Design the long link between the shoulder and elbow of a six-axis robot arm. Its two axes are parallel and 950 mm apart, and both joints lie on the same side of it. Measured from the shoulder joint's face, the elbow joint's face stands 27 mm further out. At the shoulder a torque wheel bolts on with a 164 mm register and twelve M8 on 180 mm; at the elbow it is 135 mm and twelve M6 on 148. Out of each wheel a 6 mm dowel stands 6 mm proud, on the bolt circle and on the line through both axes, on the side that points from shoulder to elbow.

The forearm, up to 83 mm in radius, swings past with its wrist end turned away, in a plane 152 mm out from the shoulder face, and needs 50 mm of air. The shoulder drives with up to 1,900 N m, and about 65 kg hangs beyond the elbow. A 23 mm cable bundle runs through from axis to axis, is tied near both, has an earth wire that ends on this link, and parts near the shoulder in two couplings 90 mm long. Fitters need to reach those and both joints' inner screws. Coolant drips on it. Yearly need: 500.

With both joints on one side the link becomes a shallow U, so the forearm can fold past its straight middle. A closed tube resists the bending and the twist from the offset joints. I sand cast it in A356 with an 8.5 mm wall, because a core gives the curved cable room in one piece.

The waist is about 142 × 146 mm. Even if the full 1,900 N m acted there, the stress would be 1.9 × 10⁶ / 116,000 ≈ 16 MPa. The ends swell to take the two bolt circles, in end walls 24 and 21 mm thick.

Both outer corners are cut off, opposite the joints. Tools then go straight in to the inner screws, and the couplings can be pulled out at the shoulder end. Each opening has a 14 mm thick seat with M4 threads for a cover. Inside are four M3 threads for two cable supports, and one M4 for the earth wire.

The model, in build123d:

```python
"""Upper arm. The origin lies on the shoulder's axis (J2), 93 mm behind that joint's face; x runs to the elbow's axis (J3), y out toward both joints."""

import functools
import math
from bisect import bisect
from collections import namedtuple
from itertools import accumulate
from build123d import *

UPPER_ARM = 950
ARM_OFFSET = 245  # from the upper arm's origin out to the plane in which the forearm swings
SEAM = 2  # gap between two links at a joint
Thread = namedtuple("Thread", "pitch drill clear head key")
METRIC = {
    3: Thread(0.5, 2.5, 3.4, 5.5, 2.5),
    4: Thread(0.7, 3.3, 4.5, 7, 3),
    5: Thread(0.8, 4.2, 5.5, 8.5, 4),
    6: Thread(1, 5, 6.6, 10, 5),
    8: Thread(1.25, 6.8, 9, 13, 6),
    10: Thread(1.5, 8.5, 11, 16, 8),
    12: Thread(1.75, 10.2, 13.5, 18, 10),
    16: Thread(2, 14, 17.5, 24, 14),
}
RUN_OUT = 2.5  # pitches of drilled hole below a blind thread
CLOSE = 0.04
LEAD_IN = 0.5
BOLTS, FIRST_BOLT = 12, 15  # screws on every joint circle, and the angle of the first
DOWEL_HOLE = 7
DOWEL_PLAY = 0.1  # where a pilot centres, the dowel only clocks
ZERO_HOLE, ZERO_DEEP, ZERO_BACK = 3, 4, 12  # for the mastering gauge: the holes on the two sides of a seam line up at the axis' zero
Reducer = namedtuple("Reducer", "size ratio efficiency torques od thick pcd m body depth face out_d out_pcd out_m bore shaft grams kind input bearing tail",
                     defaults=["strain wave", "wave generator", "crossed roller bearing", None])
REDUCER_50 = Reducer(50, 160, 0.6, (688, 1096, 1534), 212, 18, 195, 8, 176, 46, 32, 148, 92, 10, 60, 72, (10200, 3400, 900))
REDUCER_40 = Reducer(40, 160, 0.6, (382, 586, 841), 175, 14, 158, 6, 140, 40, 30, 118, 88, 6, 46, 56, (5400, 1850, 450))
REDUCER_125 = Reducer(125, 161, 0.75, (1225, 1225, 2450), 218, 23, 202, 8, 186, 46, 36, 156, 92, 10, 46, 64, (11200, 4300, 1150),
                      "cycloidal", "eccentric shaft", "angular contact main bearings", (176, 20))
Sensor = namedtuple("Sensor", "size od thick pcd pilot spigot hub window beam pocket web dowel seal seal_od seal_wide")
SENSOR_50 = Sensor(50, 200, 18, 180, 164, 62, 106, 22, 22, 16, 2.4, 6, "Lip seal 200", 215, 8)
SENSOR_40 = Sensor(40, 165, 16, 148, 135, 62, 100, 12, 16, 12, 1.2, 6, "Lip seal 165", 178, 8)
SHOULDER_SENSOR = SENSOR_50._replace(seal="Shoulder lip seal", seal_od=220)  # J2's runs in a wider seal, whose seat lets the reducer's flange pass
FLANGE_PLAY, SEAL_STOP = 1, 0.75  # round a reducer's flange, on the diameter; the narrowest shoulder under a lip seal
Motor = namedtuple("Motor", "od start stack gap bore overhang rim torque case pcd m shaft_pcd bell grams")
MOTOR_150 = Motor(150, 20, 38, 116, 94, 7.5, 4, 13.5, 158, 167, 4, 124, 82, (2350, 1010))
MOTOR_115 = Motor(115, 19, 28, 87, 66, 6.5, 3.5, 4.8, 122, 131, 4, 95, 56, (1020, 530))
EARTH_TAP = 7.5
Bearing = namedtuple("Bearing", "bore od wide kn grams")
Rear = namedtuple("Rear", "name wall_from wall bearing tube_bearing flats end tube tube_bore tube_long shaft_bore "
                          "brake brake_d brake_long brake_nm brake_m brake_screw brake_pcd brake_grams plug ring board sensor_board bar bundle")
LARGE = Rear("Large", 67.5, 12.5, Bearing(60, 78, 10, 11.4, (49, 58)), Bearing(40, 50, 6, 2.5, (11, 12)), 57, 56, 40, 36, 173, 46,
             "Large", 120, 20, 12, 4, 30, 104, (1050, 130), 51, 81, 112, 74, 12, 23)
ELBOW_REAR = LARGE._replace(wall_from=55.5, brake="Elbow", brake_long=16, brake_nm=6, brake_screw=25, brake_grams=(850, 104))
POSTS_AT = (30, 150, 270)
STUD = 6
Size = namedtuple("Size", "reducer sensor motor rear wall tap flange_screw hub_screw rim_screw tube_in limit", defaults=[math.inf])
SIZE_50 = Size(REDUCER_50, SENSOR_50, MOTOR_150, LARGE, 24, 15, 30, 30, 20, 9.5)
SIZE_40 = Size(REDUCER_40, SENSOR_40, MOTOR_115, ELBOW_REAR, 21, 13.5, 25, 25, 20, 25.5)
SIZE_125 = SIZE_50._replace(reducer=REDUCER_125, sensor=SHOULDER_SENSOR, flange_screw=35, limit=1900)
UPPER_ARM_ROWS = (
    (113, 99, -113, 99, 113, 2), (113, 92, -113, 72, 112, 2), (114, 87, -110, 42, 109, 2), (117, 83, -98, 12, 104, 2.2),
    (121, 80, -68, -20, 98, 2.4), (127, 78, -20, -47, 93, 2.5), (135, 77, 40, -66, 89, 2.4), (150, 76, 105, -74, 86, 2.2),
    (195, 73, 185, -75, 82, 2.1), (280, 69, 280, -75, 78, 2), (420, 63, 420, -78, 74, 2), (560, 59, 560, -83, 73, 2),
    (700, 57, 700, -89, 74, 2), (790, 59, 800, -95, 77, 2), (830, 63, 865, -98, 79, 2.2), (845, 69, 918, -96, 81, 2.5),
    (853, 77, 972, -80, 83, 2.7), (857, 85, 1013, -50, 85, 2.6), (858, 94, 1034, -10, 87, 2.3), (858, 103, 1040, 35, 90, 2.1),
    (857, 114, 1043, 82, 93, 2), (856, 126, 1044, 126, 94, 2))
ALONG_X, ALONG_Y, OVER = Rot(0, 90, 0), Rot(-90, 0, 0), Rot(180, 0, 0)
J2_FACE = 152
J3_FACE = 125
End = namedtuple("End", "at r size takes zero clock zero_back", defaults=[0, ZERO_BACK])
UPPER_ARM_FOOT = End(Pos(0, ARM_OFFSET - J2_FACE, 0) * ALONG_Y, 113, SIZE_125, "sensor", 270)
UPPER_ARM_HEAD = End(Pos(UPPER_ARM, ARM_OFFSET - J3_FACE, 0) * ALONG_Y, 94, SIZE_40, "sensor", 0)
PILOT_DEEP, CORED_UNDER, CORE_FILLET, NOSE_PILOT = 4, 12, 3, 94
ARM_BRIDGES, ARM_EARTH = ((UPPER_ARM_FOOT, 90, 78), (UPPER_ARM_HEAD, -90, 59)), 82  # inside the upper arm, out from its axes
Corner = namedtuple("Corner", "a b lip thick m inset screws")
UPPER_FOOT_CORNER = Corner((-112, 50), (150, -75), 20, 14, 4, 10, (0.22, 0.6, 0.87))
UPPER_HEAD_CORNER = Corner((800, -95), (1040, 36), 20, 14, 4, 10, (0.1, 0.4, 0.85))
Link = namedtuple("Link", "rows wall ends corners")
UPPER_ARM_LINK = Link(UPPER_ARM_ROWS, 8.5, (UPPER_ARM_FOOT, UPPER_ARM_HEAD), (UPPER_FOOT_CORNER, UPPER_HEAD_CORNER))
UP, DOWN = (Align.CENTER, Align.CENTER, Align.MIN), (Align.CENTER, Align.CENTER, Align.MAX)
CUT = Mode.SUBTRACT


def polar(r, angle, z=0):
    return (r * math.cos(math.radians(angle)), r * math.sin(math.radians(angle)), z)


def on_circle(d, angles, z=0):
    return [polar(d / 2, a, z) for a in angles]


def bolt_circle(d, z=0, count=BOLTS, first=FIRST_BOLT):
    return on_circle(d, [first + k * 360 / count for k in range(count)], z)


def chamfered(points):
    """The outline (r, z) of a turned section; a third number breaks that corner."""
    out = []
    for before, point, after in zip([points[-1], *points], points, [*points[1:], points[0]]):
        here = Vector(point[:2])
        ends = [here + (Vector(p[:2]) - here).normalized() * point[2] for p in (before, after)] if len(point) > 2 else [here]
        out += [(p.X, p.Y) for p in ends]
    return out


def half_section(points):
    with BuildSketch(Plane.XZ) as sketch:
        Polygon(*chamfered(points), align=None)
    return sketch.sketch


def sunk(d, deep):
    """A flat-bottomed hole at the current places."""
    Cylinder(d / 2, deep, align=DOWN, mode=CUT)


def drilled_for(m, deep):
    return deep + RUN_OUT * METRIC[m].pitch


def tapped(m, deep):
    """A blind thread at the current places, with its tap drill below it."""
    with BuildPart(mode=Mode.PRIVATE) as hole:
        Cylinder(m / 2, deep, align=DOWN)
        Cylinder(METRIC[m].drill / 2, drilled_for(m, deep), align=DOWN)
    add(hole.part, mode=CUT)


def zero_seat(r, angle, z):
    """A mastering hole's place on a round face, with z out of the metal."""
    return Rot(0, 0, angle) * Pos(r, 0, z) * ALONG_X


def zero_hole():
    """At the current places, on a curved skin."""
    with Locations((0, 0, 1)):
        sunk(ZERO_HOLE, ZERO_DEEP + 1)


def even(rows, step):
    """Rows at even steps, on curves that pass through the given ones and never overshoot them."""
    gaps = [math.dist(a[2:4], b[2:4]) for a, b in zip(rows, rows[1:])]
    rates = [[(v - u) / h for u, v in zip(a, b)] for a, b, h in zip(rows, rows[1:], gaps)]
    slopes = [rates[0], *([2 * p * q / (p + q) if p * q > 0 else 0 for p, q in zip(a, b)] for a, b in zip(rates, rates[1:])), rates[-1]]
    run, out = [0, *accumulate(gaps)], []
    count = round(run[-1] / step)
    for i in range(count + 1):
        k = min(bisect(run, s := i * run[-1] / count), len(gaps)) - 1
        t, h = (s - run[k]) / gaps[k], gaps[k]
        out.append([(1 + 2 * t) * (1 - t) ** 2 * a + t * (1 - t) ** 2 * h * p + t * t * (3 - 2 * t) * b + t * t * (t - 1) * h * q
                    for a, b, p, q in zip(rows[k], rows[k + 1], slopes[k], slopes[k + 1])])
    return out


def arch(inner, outer, half, full):
    """The upper half of one section."""
    middle, reach, points = (inner + outer) / 2, (outer - inner) / 2, []
    for k in range(13):
        c, s = -math.cos(k * math.pi / 12), math.sin(k * math.pi / 12)
        n = full if c > 0 else 2
        points.append(middle + (reach * c + Vector(0, 0, half * s)) / (abs(c) ** n + abs(s) ** n) ** (1 / n))
    return Edge.make_spline(points, [Vector(0, 0, way * half * math.pi / 12) for way in (1, -1)], parameters=list(range(13)), scale=False)


@functools.cache
def skin(rows, wall=0):
    """A link's outer body, lofted through its rows; with a wall, the room inside it."""
    rows, arches = even(rows, rows[0][4] / 4), []
    for k, row in enumerate(rows):
        before, after = rows[max(k - 1, 0)], rows[min(k + 1, len(rows) - 1)]
        inward = [Vector(after[i + 1] - before[i + 1], before[i] - after[i]).normalized() * wall for i in (0, 2)]
        arches.append(arch(Vector(row[:2]) + inward[0], Vector(row[2:4]) - inward[1], row[4] - wall, row[5]))
    top = Shell.make_loft([Wire([a]) for a in arches]).face()
    return Solid(Shell([top, top.mirror(Plane.XY), *(Face(Wire([a, a.mirror(Plane.XY)])) for a in (arches[0], arches[-1]))]))


def seat_of(corner):
    """The plane of a cover's seat: x along the cut, y along the link's Z, z out of the link."""
    a, b = Vector(corner.a), Vector(corner.b)
    along = (b - a).normalized()
    return Plane((a + b) / 2, x_dir=along, z_dir=along.cross(Vector(0, 0, 1)))


@functools.cache
def cap(rows, corner, wall=0, above=0):
    """What lies beyond a cover's seat, standing on its cut."""
    plane = seat_of(corner).offset(above)
    return plane.to_local_coords(skin(rows, wall).split(plane, Keep.TOP))


@functools.cache
def rim(rows, corner, inset):
    """The outline of a cover's seat, drawn in by inset."""
    half = cap(rows, corner).faces().filter_by(Plane.XY)[0].edges().sort_by(Axis.Y)[-1]
    points = []
    for k in range(17):
        here, along = half.position_at(k / 16), half.tangent_at(k / 16)
        across = Vector(along.Y, -along.X)
        points.append(here + across * math.copysign(inset, -across.dot(here)))
    points = sorted(points, key=lambda p: p.X)
    return Edge.make_spline([*((p.X, p.Y) for p in points), *((p.X, -p.Y) for p in points[-2:0:-1])], periodic=True)


def rim_face(rows, corner, inset):
    return Face(Wire([rim(rows, corner, inset)]))


def cover_screws(rows, corner):
    spots = [rim(rows, corner, corner.inset).position_at(share / 2) for share in corner.screws]
    return [(round(p.X), side * round(p.Y)) for side in (1, -1) for p in spots]


def seat_depth(size):
    """From a link's mouth down to the seat of its reducer."""
    return size.reducer.face + size.sensor.thick - SEAM


def end_depth(end):
    return end.size.wall + (seat_depth(end.size) if end.takes == "reducer" else 0)


def cored_bore(end):
    return {"reducer": end.size.reducer.body, "housing": NOSE_PILOT}.get(end.takes, end.size.sensor.pilot) - CORED_UNDER


def reducer_bore(size):
    return size.reducer.body + CLOSE


def flange_bore(size):
    return min(size.reducer.od + FLANGE_PLAY, size.sensor.seal_od - 2 * SEAL_STOP)


def bore_section(size, top=0):
    """A reducer's seat, from the bore for its body up to the lead-in of its lip seal."""
    room, sensor, seat = flange_bore(size) / 2, size.sensor, top - seat_depth(size)
    return [(reducer_bore(size) / 2, seat, LEAD_IN), (room, seat), (room, top - sensor.seal_wide),
            (sensor.seal_od / 2, top - sensor.seal_wide), (sensor.seal_od / 2, top, LEAD_IN)]


def end_section(end):
    """What is bored out of a link's end."""
    if end.takes == "reducer":
        wall = [(reducer_bore(end.size) / 2, -end_depth(end) - 1), *bore_section(end.size)]
    elif end.takes == "housing":
        wall = [(NOSE_PILOT / 2, -end_depth(end) - 1), (NOSE_PILOT / 2, 0, LEAD_IN)]
    else:
        pilot, cored = end.size.sensor.pilot / 2, cored_bore(end) / 2
        wall = [(cored, -end_depth(end) - 1), (cored, -PILOT_DEEP), (pilot, -PILOT_DEEP), (pilot, 0, LEAD_IN)]
    return [(0, wall[0][1]), *wall, (wall[-1][0] + 1, 0), (wall[-1][0] + 1, 1), (0, 1)]


def end_screws(end):
    if end.takes == "reducer":
        return bolt_circle(end.size.reducer.pcd, -seat_depth(end.size))
    return bolt_circle(end.size.reducer.pcd if end.takes == "housing" else end.size.sensor.pcd)


def end_dowel(end):
    """Where a dowel clocks what is screwed to a link's end."""
    if end.takes == "reducer":
        return Rot(0, 0, end.clock) * Pos(end.size.reducer.pcd / 2, 0, -seat_depth(end.size))
    return Pos((end.size.reducer if end.takes == "housing" else end.size.sensor).pcd / 2, 0, 0)


def zero_seats(link):
    """A link's mastering holes, each where its ray from the joint's axis meets the skin."""
    seats = []
    for end in link.ends:
        if end.takes != "housing":
            near = end.at * zero_seat(end.r, end.zero, -end.zero_back)
            hits = [Plane(near).to_local_coords(p).Z for p, _ in skin(link.rows).find_intersection_points(Plane(near).location.z_axis)]
            seats.append(near * Pos(0, 0, round(min(hits, key=abs), 1)))
    return seats


def link_room(link):
    """The hollow of a link, up to its end walls and cover seats."""
    with BuildPart() as room:
        add(skin(link.rows, link.wall))
        for corner in link.corners:
            split(bisect_by=seat_of(corner).offset(-corner.thick), keep=Keep.BOTTOM)
        for end in link.ends:
            with Locations(end.at * Pos(0, 0, -end_depth(end))):
                Cylinder(end.r + 20, end_depth(end) + 20, align=UP, mode=CUT)
        fillet(room.faces().filter_by(GeomType.PLANE).edges(), CORE_FILLET)
    return room.part


def inner_face(end):
    return end.at * Pos(0, 0, -end_depth(end)) * OVER


def bridge_posts(rear, z=0):
    return on_circle(rear.brake_pcd, POSTS_AT[:2], z)


def arm_bridges():
    """Where the upper arm's two cable supports stand, each turned toward its joint's axis."""
    return [inner_face(end) * Rot(0, 0, turn) * Pos(0, -out - bridge_posts(LARGE)[0][1], 0) for end, turn, out in ARM_BRIDGES]


def arm_earth():
    return inner_face(UPPER_ARM_FOOT) * Pos(ARM_EARTH, 0, 0) * Rot(0, 0, 180)


def upper_arm_threads():
    return [*((at * Pos(p), 3, STUD + 1) for at in arm_bridges() for p in bridge_posts(LARGE)), (arm_earth(), 4, EARTH_TAP)]


link = UPPER_ARM_LINK
threads = upper_arm_threads()

room, zeros = link_room(link), zero_seats(link)
with BuildPart() as casting:
    add(skin(link.rows))
    for corner in link.corners:
        split(bisect_by=seat_of(corner), keep=Keep.BOTTOM)
    for end in link.ends:
        with Locations(end.at):
            Box(2.4 * end.r, 2.4 * end.r, 20, align=UP, mode=CUT)
    add(room, mode=CUT)
    for corner in link.corners:
        seat = seat_of(corner)
        extrude(seat * rim_face(link.rows, corner, corner.lip), corner.thick + 1, dir=-seat.z_dir, mode=CUT)
        with Locations(*(seat.location * Pos(p) for p in cover_screws(link.rows, corner))):
            tapped(corner.m, 2 * corner.m)
    for end in link.ends:
        m, sensor = end.size.reducer.m, end.size.sensor
        revolve(end.at * half_section(end_section(end)), Plane(end.at).location.z_axis, mode=CUT)
        with Locations(*(end.at * Pos(p) for p in end_screws(end))):
            tapped(m, end.size.tap)
        with Locations(end.at * end_dowel(end)):
            sunk(sensor.dowel + DOWEL_PLAY, DOWEL_HOLE) if end.takes == "sensor" else sunk(sensor.dowel, DOWEL_HOLE)
    with Locations(*zeros):
        zero_hole()
    for at, m, deep in threads:
        with Locations(at):
            tapped(m, deep)

result = casting.part
```
